- Last spur gear before the reducer that tilts a robot's wrist.
- Datum: the shoulder of the reducer's input shaft; heights run outward from it.
- Shaft: 22 mm diameter, 27 mm long, with a 6 mm key and an M8 thread in its end. A 30 mm washer under the screw holds the wheel on.
- Driving idler: module 2.5, 48 teeth, 20° pressure angle, 125 mm from the shaft's axis. Its teeth lie from 5 to 33 mm.
- Outer support: a ball bearing 45 × 58 × 7 in a cover, from 37 to 44 mm.
- Peak torque 84 N m, reversing; about 1,600 rpm.
- Runs in grease, sealed in.
- 300 a year.

The centre distance fixes the teeth: 250 mm less the idler's 120 leaves a 130 mm pitch circle, so 52 teeth of module 2.5. They cover the idler's full 28 mm width. At peak, 84 N m / 65 mm is 1.29 kN on a tooth, roughly 45 MPa at its root. Wear and constant reversing matter more than strength, so I use 16MnCr5, turned, hobbed and case-hardened.

The wheel carries its own outer journal, 45.02 mm for a press fit, with a 49 mm shoulder behind it. Teeth thus run between the reducer's bearing and the cover's, instead of overhanging. Bore and journal are ground after hardening.

The 22 mm bore ends 0.5 mm beyond the shaft, so the washer pulls the wheel against the shoulder and doesn't bottom on the shaft. From there a 34 mm bore lets washer and screw in through the journal, which keeps 5.5 mm of wall.

The model, in FreeCAD:

```python
"""J5 wheel. The shaft's shoulder, the brief's datum, lies at z = 31; z points outward."""

import math
import FreeCAD as App
import Part
from FreeCAD import Vector

TIGHT = 0.02
LEAD = 0.5


def polar(r, angle, z):
    return Vector(r * math.cos(angle), r * math.sin(angle), z)


def chamfered(corners, lead, side):
    """A turned profile from (diameter, z), with its square outer edges broken; side: 1 outside, -1 in a bore."""
    points = [Vector(d / 2, z, 0) for d, z in corners]
    path, out = [points[0] - Vector(side, 0, 0), *points, points[-1] - Vector(side, 0, 0)], []
    for a, b, c in zip(path, path[1:], path[2:]):
        before, after = (b - a).normalize(), (c - b).normalize()
        out += [b - before * lead, b + after * lead] if side * before.cross(after).z > 0.99 else [b]
    return [Vector(p.x, 0, p.y) for p in out]


def steps(start, *rows):
    """Corners of a stepped profile; a row is (diameter, where it ends)."""
    corners = []
    for d, end in rows:
        corners += [(d, start), (d, end)]
        start = end
    return corners


def turned(outside, inside):
    points = chamfered(outside, LEAD, 1) + chamfered(inside, LEAD, -1)[::-1]
    section = Part.Face(Part.makePolygon(points + points[:1]))
    return section.revolve(Vector(0, 0, 0), Vector(0, 0, 1), 360)


BACKLASH = 0.12  # taken off each tooth


def tooth_gaps(module, teeth, start, end):
    """The gaps of a 20 degree involute gear; a tooth stands on the x axis."""
    pitch = module * teeth / 2
    base, root, tip = pitch * math.cos(math.radians(20)), pitch - 1.25 * module, pitch + module + 0.3

    def involute(r):
        a = math.acos(base / r)
        return math.tan(a) - a

    def half(r):
        return (math.pi * module / 2 + BACKLASH) / (2 * pitch) - involute(pitch) + involute(r)

    radii = [root + (tip - root) * k / 4 for k in range(5)]
    z = start - 0.5
    flanks = []
    for side in (1, -1):
        curve = Part.BSplineCurve()
        curve.interpolate([polar(r, side * half(r), z) for r in radii])
        flanks.append(curve.toShape())
    top = Part.makeLine(polar(tip, half(tip), z), polar(tip, -half(tip), z))
    floor = Part.makeLine(polar(root, -half(root), z), polar(root, half(root), z))
    gap = Part.Face(Part.Wire([flanks[0], top, flanks[1], floor])).extrude(Vector(0, 0, end - start + 1))
    return [gap.rotated(Vector(0, 0, 0), Vector(0, 0, 1), (k + 0.5) * 360 / teeth) for k in range(teeth)]


# the motor's shaft
SHAFT, SHAFT_L = 22, 58
KEY_WIDTH, KEY_HUB_DEPTH = 6, 2.8


def hub_keyway(start, end):
    return Part.makeBox(SHAFT / 2 + KEY_HUB_DEPTH, KEY_WIDTH, end - start, Vector(0, -KEY_WIDTH / 2, start))


PINION_SEAT = SHAFT_L + 0.5
MODULE, TEETH, START, END = 2.5, 52, 36, 64  # teeth between two heights of the blank
J5_WHEEL_HUB = 31
J5_WHEEL_BEARING, J5_WHEEL_SHOULDER = (45, 58, 7), 68  # 61809 in the gear cover, so that the wheel lies between two bearings
J5_WHEEL_TOP = J5_WHEEL_SHOULDER + J5_WHEEL_BEARING[2]

blank = turned(
    steps(J5_WHEEL_HUB, (48, START), (MODULE * (TEETH + 2), END), (49, J5_WHEEL_SHOULDER), (J5_WHEEL_BEARING[0] + TIGHT, J5_WHEEL_TOP)),
    steps(J5_WHEEL_HUB, (SHAFT, PINION_SEAT), (34, J5_WHEEL_TOP)),
)

part = blank.cut(tooth_gaps(MODULE, TEETH, START, END))
part = part.cut(hub_keyway(0, END))

result = part.removeSplitter()
Part.show(result)
```
